- Finger and thumb turn this ring to focus a microscope camera adapter; it moves a lens through two pins.
- Datum: port face, heights upward.
- Runs on a 34.4 mm journal, between thrust washers (34.7 × 42 mm) whose ring-side faces are at 4.0 and 18.3. They squeeze it with 34 N.
- Pins: opposite, 3.92 mm thick, tips at radius 19, at heights 9 and 13 mid-setting. They cannot turn. Both must fall 2 mm for 90° anticlockwise from above, and rise 2 mm for 90° the other way.
- Carries a 2.5 × 8 mm stop dowel at radius 22.6, tip at 1.3, at mid-setting 90° anticlockwise from the lower pin seen from above. Stop load 44 N.
- Below: 47.5 mm flange, top at 3.0, with an arc slot 3 mm wide and 2 mm deep whose ends stop the dowel. Above: 47.5 mm hub from 21.9, then a 51 mm rim at 25.2.
- At most 60 mm across. Wiped with ethanol.
- 2,000 needed yearly.

Two millimetres for a quarter turn means a helix of 8 mm lead. The pins are half a turn and 4 mm apart, so one right-hand groove serves both. I turn the ring from aluminium tube and cut bore, thrust face and groove in one chucking, then black anodise it.

- The groove is 4 mm wide, for 0.08 mm play on the pins, with its root at 38.5 mm, just clear of their tips. A chamfer at each end opens below the root, so the pins can enter.
- The bore is 34.5 mm, 0.1 over the journal.
- Recesses of 48 mm take the flange and hub with 0.25 mm a side, which keeps dust out. Their walls are 1.5 mm under the 51 mm bands.
- The grip is 53 mm across with 28 milled flutes, 0.4 mm deep, which run out on the ramps between grip and bands.
- The dowel's hole is reamed to 2.48 mm for a press fit, and holds 5.3 mm of it.

The part in CadQuery (millimetres):

```python
"""Focus ring. Its origin is in its lower face, 0.5 mm above the port face.

FLANGE_TOP, SHOULDER_Z, RING_Z, PIN_Z and WAVE_Z count from 6.5 mm below the port face.
"""

import cadquery as cq

EDGE = 0.2  # broken edges
FOOT_H = 6.5
FLANGE_T = 3
FLANGE_TOP = FOOT_H + FLANGE_T
SHOULDER_Z = 38
BARREL_D, CONE_H, RIM_H = 51, 5, 1.3
HUB_H = 3.3
RIM_UNDER = -CONE_H - RIM_H
HUB_FACE = RIM_UNDER - HUB_H
RING_Z, RING_H = 7, 24.3
GRIP_D, GRIP_H, GRIP_RAMP, LOWER_BAND = 53, 14.2, 1.7, 1.7
FLUTES, FLUTE_R, FLUTE_DEPTH = 28, 2.5, 0.4
FLUTE_CIRCLE_R = GRIP_D / 2 - FLUTE_DEPTH + FLUTE_R
RING_BORE, RECESS_D = 34.5, 48
LEAD, GROOVE_W, GROOVE_ROOT_D = 8, 4, 38.5  # a right-hand helix in the ring
PIN_Z = 15.5
GROOVE_MOUTH_D, GROOVE_CHAMFER = GROOVE_ROOT_D + 2 * EDGE, 1  # the helix starts in a chamfer to below its root
STOP_D = 2.5
STOP_R = 22.6
STOP_ANGLE = 90
STOP_HOLE_D, STOP_HOLE_DEPTH, STOP_DRILL_D, STOP_DRILL_DEPTH = STOP_D - 0.02, 6, 2.3, 6.8
WASHER_T = 1
SHIM_T = 0.5
WAVE_H = 1.6
WAVE_Z = SHOULDER_Z + HUB_FACE - SHIM_T - WAVE_H
LOWER_FLOOR = FLANGE_TOP + WASHER_T - RING_Z  # the ring's two thrust faces
UPPER_FLOOR = WAVE_Z - SHIM_T - WASHER_T - RING_Z
GRIP_FROM = LOWER_BAND + GRIP_RAMP
GRIP_TO = GRIP_FROM + GRIP_H
RING_LOWER_OUTSIDE = [(BARREL_D - 2 * EDGE, 0), (BARREL_D, EDGE), (BARREL_D, LOWER_BAND), (GRIP_D, GRIP_FROM)]
RING_UPPER_OUTSIDE = [(GRIP_D, GRIP_TO), (BARREL_D, GRIP_TO + GRIP_RAMP), (BARREL_D, RING_H - EDGE), (BARREL_D - 2 * EDGE, RING_H)]
RING_UPPER_INSIDE = [(RECESS_D + 2 * EDGE, RING_H), (RECESS_D, RING_H - EDGE), (RECESS_D, UPPER_FLOOR),
                     (GROOVE_MOUTH_D, UPPER_FLOOR), (RING_BORE, UPPER_FLOOR - GROOVE_CHAMFER)]
RING_LOWER_INSIDE = [(RING_BORE, LOWER_FLOOR + GROOVE_CHAMFER), (GROOVE_MOUTH_D, LOWER_FLOOR),
                     (RECESS_D, LOWER_FLOOR), (RECESS_D, EDGE), (RECESS_D + 2 * EDGE, 0)]


def section(profile):
    """The half section of a turned shape, ready to revolve about Z."""
    return cq.Workplane("XZ").polyline([(d / 2, z) for d, z in profile]).close()


def band(d1, d2, z, width):
    """The half section of a groove between two diameters, from z upward."""
    return section([(d1, z), (d2, z), (d2, z + width), (d1, z + width)])


# one turn of the helix, starting at the lower pin
path = cq.Wire.makeHelix(LEAD, LEAD, RING_BORE / 2)
groove = band(RING_BORE - 1, GROOVE_ROOT_D, -GROOVE_W / 2, GROOVE_W).sweep(path, isFrenet=True)

ring = section(RING_LOWER_OUTSIDE + RING_UPPER_OUTSIDE + RING_UPPER_INSIDE + RING_LOWER_INSIDE).revolve(
    360, (0, 0, 0), (0, 1, 0)
)
flutes = cq.Workplane("XY").polarArray(FLUTE_CIRCLE_R, 0, 360, FLUTES).circle(FLUTE_R).extrude(RING_H)
ring = ring.cut(flutes)
for turn in (-1, 0, 1):
    ring = ring.cut(groove.translate((0, 0, PIN_Z - RING_Z + turn * LEAD)))

# drilled and reamed for the stop pin
stop = cq.Workplane("XY", origin=(0, 0, LOWER_FLOOR)).polarArray(STOP_R, STOP_ANGLE, 360, 1)
ring = ring.cut(stop.circle(STOP_DRILL_D / 2).extrude(STOP_DRILL_DEPTH))
stop = cq.Workplane("XY", origin=(0, 0, LOWER_FLOOR)).polarArray(STOP_R, STOP_ANGLE, 360, 1)
ring = ring.cut(stop.circle(STOP_HOLE_D / 2).extrude(STOP_HOLE_DEPTH))

result = ring
```
